The cutter motor of a lawn robot sits in a nylon cup that slides 40 mm up and down to set the height of cut. Design the part that guides it.

Datum: cup axis; z = 0 at the tops of four screw posts, 60 mm out at 45 degrees, for 3.5 mm screws.

- Cup at its lowest: radius 33.6 at z = 0, 34.1 at z = 53, tapering evenly. It grows 0.5 % when wet.
- Two keys on the cup, at ±90 degrees: 2.9 to 4.0 mm wide upward, out to radius 37.1.
- Arm at 0 degrees, 15 mm wide underneath: must stop at z = 28.8. Forcing the height control presses it down with 260 N, 68 mm out.
- Motor lead, 5.5 mm, leaves at 180 degrees.
- A rubber flange, 1.5 mm thick, out to radius 53, must be clamped to 1.2 mm on the collar below.
- A drum 54 mm across stands 92 mm out at 0 degrees.
- Greased; 20,000 a year.

A wet cup grows by 34 x 0.5 % = 0.17 mm in radius, so the bore leaves 0.3 mm all round at the lowest setting and follows the cup's taper. The price is about 0.7 mm of play at the highest setting. Acetal slides well on nylon and hardly swells itself.

The sleeve is 53 mm long, because the forced arm tips the cup. Its wall is about 3 mm. A notch with its floor at z = 28.8 is the arm's stop: 260 N on about 45 mm² is 6 MPa. A like notch opposite passes the lead. Two tapered slots take the keys with 0.4 mm play at the lowest setting.

The flange, 3 mm thick and 108 mm across, presses the rubber all round; it stops on the screw posts, so the squeeze is fixed. Four thin gussets tie it to the sleeve. Everything draws along the axis, so one simple mould makes it.

The model, in CadQuery:

```python
"""Cup guide. The cup slides in it on grease. The brief's z = 0, the tops of the screw posts, is z = 97.2 (GUIDE_Z) here."""

import math
import cadquery as cq

DRAFT = math.tan(math.radians(0.6))
THREADS = {2.9: (6.2, 2.45, 3.3, 5.5, 2.4), 3.5: (7.4, 2.95, 3.9, 6.6, 2.9), 4.2: (9, 3.55, 4.6, 8, 3.5)}
CUT_TRAVEL = 20
CUP_Z = 56.7
CUP_R = 33
CUP_WALL = 3
COLLAR_R, COLLAR_Z, GUIDE_TOP, GUIDE_SCREW_R = 49, 96, 150, 60
BELLOWS_FLANGE = 1.5
BELLOWS_SQUEEZE = 0.3
GUIDE_Z = COLLAR_Z + BELLOWS_FLANGE - BELLOWS_SQUEEZE
GUIDE_PLAY = 0.3  # round the cup at its lowest, with room for the polyamide to swell
KEY_W = 4
ARM_W = 16
NUT_Z = 146


def oblong(length, width, r, z, inset=0.0):
    """A rounded rectangle at height z, moved inward by inset."""
    return (
        cq.Sketch()
        .rect(length - 2 * inset, width - 2 * inset)
        .vertices()
        .fillet(max(r - inset, 0.5))
        .reset()
        .moved(cq.Location((0, 0, z)))
    )


def slab(length, width, r, root, tip):
    """An oblong drawn from root to tip, with draft."""
    inset = abs(tip - root) * 2 * DRAFT
    return (
        cq.Workplane("XY")
        .placeSketch(oblong(length, width, r, root), oblong(length, width, r, tip, inset))
        .loft(ruled=True)
        .val()
    )


def turned(*profile):
    """A profile (r, z) revolved about Z."""
    return cq.Workplane("XZ").polyline(profile).close().revolve(360, (0, 0, 0), (0, 1, 0))


def rib(points, thick, root, tip):
    """A rib in the XZ plane with an outline (x, z); it is thick at its tip, and grows toward its root."""
    half = lambda z: thick / 2 + (z - tip) * math.copysign(DRAFT, root - tip)
    sides = [cq.Wire.makePolygon([cq.Vector(x, s * half(z), z) for x, z in points], close=True) for s in (-1, 1)]
    return cq.Solid.makeLoft(sides, True)


def around(shape, r, count, start=0):
    """Copies of a shape, turned about Z at radius r."""
    return cq.Compound.makeCompound(
        [
            shape.moved(cq.Location((0, 0, 0), (0, 0, 1), start + i * 360 / count) * cq.Location((r, 0, 0)))
            for i in range(count)
        ]
    )


CUP_DRAFT = 0.0095


def cup_r(z):
    return CUP_R + (z - CUP_Z) * CUP_DRAFT


def at_rib_foot(edge):
    """The long edges where the ribs meet the flange and the sleeve."""
    c = edge.Center()
    r = math.hypot(c.x, c.y)
    on_diagonal = abs(abs(c.x) - abs(c.y)) < 3
    on_flange = abs(c.z - GUIDE_Z - CUP_WALL) < 0.01 and r < COLLAR_R + 1
    on_sleeve = GUIDE_Z + CUP_WALL + 1 < c.z < GUIDE_TOP - 1 and r < 39
    return edge.Length() > 5 and on_diagonal and (on_flange or on_sleeve)


low, high = (cup_r(z + CUT_TRAVEL) + GUIDE_PLAY for z in (GUIDE_Z, GUIDE_TOP))

# flange and sleeve
guide = (
    turned(
        (0, GUIDE_Z),
        (COLLAR_R + 5, GUIDE_Z),
        (COLLAR_R + 4.9, GUIDE_Z + CUP_WALL),
        (low + 3.6, GUIDE_Z + CUP_WALL),
        (high + 2.5, GUIDE_TOP),
        (0, GUIDE_TOP),
    )
    .edges("%CIRCLE")
    .edges(cq.selectors.RadiusNthSelector(1))
    .fillet(CUP_WALL / 2)
)

# screw lugs
guide = guide.union(around(slab(19, 11, 5, GUIDE_Z, GUIDE_Z + CUP_WALL), GUIDE_SCREW_R - 4, 4, 45))

# ribs
web = rib(
    [(low + 1, GUIDE_Z + 1), (COLLAR_R + 3, GUIDE_Z + 1), (high + 2, GUIDE_TOP - 8), (high + 1, GUIDE_TOP - 8)],
    1.4,
    GUIDE_Z,
    GUIDE_TOP,
)
guide = guide.union(around(web, 0, 4, 45))
guide = guide.edges().filter(at_rib_foot).fillet(1)

# walls round the keyways
guide = guide.union(around(slab(8, KEY_W + 7, 2, GUIDE_Z + 1, GUIDE_TOP), high + 2.6, 2, 90))

# bore
guide = guide.cut(
    turned((0, GUIDE_Z), (low, GUIDE_Z), (high, GUIDE_TOP - 1), (high + 0.6, GUIDE_TOP), (0, GUIDE_TOP))
)

# keyways
keyway = rib(
    [(CUP_R - 2, GUIDE_TOP), (high + 3.3, GUIDE_TOP), (high + 2.6, GUIDE_Z), (CUP_R - 2, GUIDE_Z)],
    KEY_W - 0.7,
    GUIDE_TOP,
    GUIDE_Z,
)
guide = guide.cut(around(keyway, 0, 2, 90))

# notches for the arm, which stops on the floor of one, and for the lead
guide = guide.cut(around(slab(14, ARM_W + 1.6, 1, GUIDE_TOP + 1, NUT_Z - CUT_TRAVEL), CUP_R + 2, 2))

# screw holes
screw_hole = cq.Solid.makeCylinder(THREADS[3.5][2] / 2, CUP_WALL, cq.Vector(0, 0, GUIDE_Z))
guide = guide.cut(around(screw_hole, GUIDE_SCREW_R, 4, 45))

result = guide
```
